- One of two parallel plates, 30 mm apart, that form the yoke of a camera gimbal.
- Datum: roll axis, square to the plate; x sideways, z up.
- Fixings, all M3: roll shaft at (0, 0); spacers to the other plate at (±17, 0), (±60, 0) and (±99, -19); bearing blocks at (±104, -85.5) and (±104, -114.5).
- The tilt axis runs along x at z = -100. Camera and tray swing round it within a 66 mm radius, and with their hubs reach x = ±95.
- The yoke rolls 25° each way, with stops 1° further. A flat battery floor lies above, its underside at z = 42.5 and its ends at x = ±84.
- Camera and tray weigh 0.83 kg; landings reach 3 g. The plates share the load.
- Dry outdoor use. Yearly need: 60.

The fixings lie along an arch round the camera, so the plate is that arch: a 16 mm band of 2 mm 7075-T6, laser-cut, tumbled and anodised.

Its legs run from x = 96 to 112 mm. That puts the block screws in the middle of the band and clears the swinging hubs by 1 mm.

The outer corners decide whether it can roll. With square corners the top edge would run on past the floor's end. At 25° it would stand 7 / cos 25° + 84 tan 25° = 47 mm high there, and hit the floor at 42.5. With a 45 mm radius the highest point reaches 39 mm at 25° and about 40 mm at the stop.

The load is light. At 3 g the camera and tray pull with 24 N, 6 N on each leg of each plate. At 104 mm from the centre that gives 630 N mm on a section modulus of about 84 mm³, or 8 MPa. The band's width is there for the screws and for stiffness.

The model, in FreeCAD:

```python
"""Rear yoke plate. The sketch's y is the height above the ground, so the roll axis lies at (0, 260)."""

import FreeCAD as App
import Part
from FreeCAD import Vector

M3_CLEAR = 3.4
CORNER = 2  # corners at the legs' lower ends
ROLL_Z = 260
TILT_Z = 160
YOKE_T = 2
YOKE_HALF = 112
YOKE_BAND = 16
YOKE_R = 45
YOKE_TOP = 267
YOKE_LOW = 137
YOKE_LEG = YOKE_HALF - YOKE_BAND / 2
STOP_SPACER_X = 17
YOKE_SPACERS = [(s * x, z) for s in (-1, 1) for x, z in ((STOP_SPACER_X, ROLL_Z), (60, ROLL_Z), (99, 241))]
BLOCK_SCREWS = 29
SIDES = (-1, 1)


def holes(points, d):
    """Round holes through the plate."""
    return [Part.makeCylinder(d / 2, YOKE_T + 2, Vector(x, y, -1)) for x, y in points]


YOKE_HOLES = [(0, ROLL_Z), *YOKE_SPACERS, *[(s * YOKE_LEG, TILT_Z + t * BLOCK_SCREWS / 2) for s in SIDES for t in SIDES]]


def upright_edges(shape, y):
    """The edges through the plate's thickness at height y."""
    return [
        e for e in shape.Edges
        if abs(e.CenterOfMass.y - y) < 0.01 and abs(e.CenterOfMass.z - YOKE_T / 2) < 0.01
    ]


def yoke_arch():
    blocks = []
    for inset in (0, YOKE_BAND):
        half, top = YOKE_HALF - inset, YOKE_TOP - inset
        block = Part.makeBox(2 * half, top - YOKE_LOW, YOKE_T, Vector(-half, YOKE_LOW, 0))
        blocks.append(block.makeFillet(YOKE_R - inset, upright_edges(block, top)))
    arch = blocks[0].cut(blocks[1])
    return arch.makeFillet(CORNER, upright_edges(arch, YOKE_LOW))


plate = yoke_arch().cut(holes(YOKE_HOLES, M3_CLEAR))

result = plate
Part.show(result)
```
